A thin round steel shell hides a lifting mechanism, and needs a firm seat inside, near its foot. Positions are from the shell's axis; heights from the tops of the three posts described here.
- Posts with M4 threads on radius 46.5, at 72, 162 and 252°.
- The shell is 105 mm inside. Four M3 screws come through it radially at 27, 117, 207 and 297°, at height 3.5.
- On the +x side a carriage comes down as far as height 7.5. It fills y -37 to -11 and reaches the shell. A fixed upright fills y 2 to 14 and reaches x 40.
- Cables and a board stand within radius 41.
- The shell is lowered over the ring from above. It carries no drive force.
- Some solvent vapour.
- 25 a year.

The seat must be a ring with a piece missing. Cut by laser from 8 mm 6061 plate, the outline costs nothing extra, and the plate is thick enough for M3 threads in its edge. These are drilled and tapped in a jig, and the ring is anodised against vapour.

It is 104.6 mm outside, 0.2 mm clear of the shell all round, so the shell slides over it. The bore is 84 mm. That leaves a band 10.3 mm wide, which gives the radial screws about 8 mm of thread and keeps over 2 mm of metal round the posts' 4.5 mm holes.

The opening on the +x side runs from y -39 to 16, 2 mm past the carriage and 2 mm past the upright. Without it the carriage would strike the ring in the last 0.5 mm of its way down. The corners at the opening are rounded to 1 mm.

The part in build123d (millimetres):

```python
"""Shell ring."""

import math
from build123d import *

CLEAR = {3: 3.4, 4: 4.5, 5: 5.5}
SHEET = 1.5
CAROUSEL_Z = 203.5
LOWER_PLATE_T = 3
BODY_H = 25
BODY_Z = CAROUSEL_Z + LOWER_PLATE_T
TOP_PLATE_Z = BODY_Z + BODY_H
ARM_SKEW = 18
SHELL_D = 108
SHELL_BORE = SHELL_D - 2 * SHEET
PLUG_D = SHELL_BORE - 0.4
SHELL_SCREW_ANGLES = [45 - ARM_SKEW + 90 * k for k in range(4)]
RING_SCREW_Z = 289
FOOT_H = 14
FOOT_TOP = TOP_PLATE_Z + FOOT_H
RING_T, RING_BORE, RING_GAP_Y, RING_RISER, RING_POST_R, RING_POST_ANGLES = 8, 84, (-39, 16), 40, 46.5, (72, 162, 252)


def polar(radius, angle):
    return radius * math.cos(math.radians(angle)), radius * math.sin(math.radians(angle))


def facing(point, way):
    """A place whose z points along way."""
    return Plane(origin=point, z_dir=way).location


RING_POSTS = [polar(RING_POST_R, a) for a in RING_POST_ANGLES]
HIGH = (Align.CENTER, Align.CENTER, Align.MAX)


def sunk(d, depth):
    """A plain hole at the current places."""
    Cylinder(d / 2, depth, align=HIGH, mode=Mode.SUBTRACT)


def ring_outline():
    with BuildSketch() as outline:
        Circle(PLUG_D / 2)
        Circle(RING_BORE / 2, mode=Mode.SUBTRACT)
        with Locations((0, RING_GAP_Y[0])):
            Rectangle(SHELL_D, RING_GAP_Y[1] - RING_GAP_Y[0], align=(Align.MIN, Align.MIN), mode=Mode.SUBTRACT)
        fillet(outline.vertices().filter_by(lambda v: v.X > 1), 1)
    return outline.sketch


RING_Z = FOOT_TOP + RING_RISER


def radial(radius, z):
    """Point and outward direction of the four screws round the shell."""
    return [((*polar(radius, a), z), (*polar(1, a), 0)) for a in SHELL_SCREW_ANGLES]


with BuildPart() as ring:
    extrude(ring_outline(), amount=RING_T)
    with Locations(*RING_POSTS):
        Hole(CLEAR[4] / 2)
    with Locations(*(facing(*hole) for hole in radial(PLUG_D / 2, RING_SCREW_Z - RING_Z))):
        sunk(3, 14)

result = ring.part
```
